The top skin of the drone's centre wing is 1 mm ABS and carries about 5 MPa of compression at 4 g. It needs a stiffener on the line 132 mm behind the leading edge, one on each side of the aircraft.

Measure y outward from the centreline. The skin is straight along the span here. The neighbouring stiffeners run 36 mm ahead and 38 mm behind. Inboard, the frame of an access cover ends at y = 66. Two ribs, 3 mm thick, stand at y = 155 and 255 and can be slotted to suit. The end rib begins at y = 357, and its slot stops at y = 362.

The ribs are threaded on the spar before the skin goes on, and the stiffeners have to fix their spacing. 200 a year.

First, is it needed? Without it the clear skin between the neighbours is 72 mm, and a flat 1 mm ABS strip buckles at about 3.6 x 2,300 x (1/72)² = 1.6 MPa. With it the wider of the two gaps is 36 mm and the figure is 6.4 MPa, above the 5 MPa it carries.

I use a strip of 2 mm plywood on edge, 7 mm deep, bonded to the skin. Plywood is light and takes the same adhesive as the ribs.

It runs from y = 66.5, just clear of the cover frame, to y = 362, so its end sits 5 mm inside the end rib. Two notches in the lower edge, 3.2 mm wide and 1.5 mm deep, drop over the ribs and set their spacing within 0.2 mm. That is why it is laser-cut and not sawn: the notches then come out in the right place without a jig. The strip's two faces are alike, so the same piece, turned end for end, serves the other side. Its ends are not alike: the one nearer a notch, 87 mm against 105 mm, goes inboard.

The model, in build123d:

```python
"""Short stringer."""

from build123d import *

RIB_PLY = 3
JOINT_GAP = 0.2
CENTRE_RIBS = (155, 255)
POD_RIB = 18
STRINGER_PLY = 2
STRINGER = 7
STRINGER_NOTCH = 1.5
STRINGER_END = 362
POD_BOLT_Y = 50
COVER_WIDTH = 118
SILL_LAP = 7
y0 = COVER_WIDTH / 2 + SILL_LAP + 0.5

ribs = [(POD_BOLT_Y, POD_RIB), *((y, RIB_PLY) for y in CENTRE_RIBS)]
with BuildPart() as stringer:
    with BuildSketch(Plane.YZ):
        with Locations((y0, 0)):
            Rectangle(STRINGER_END - y0, STRINGER, align=(Align.MIN, Align.MAX))
        for y, width in ribs:
            with Locations((-y, -STRINGER), (y, -STRINGER)):
                Rectangle(width + JOINT_GAP, 2 * STRINGER_NOTCH, mode=Mode.SUBTRACT)
    extrude(amount=STRINGER_PLY / 2, both=True)

result = stringer.part
```
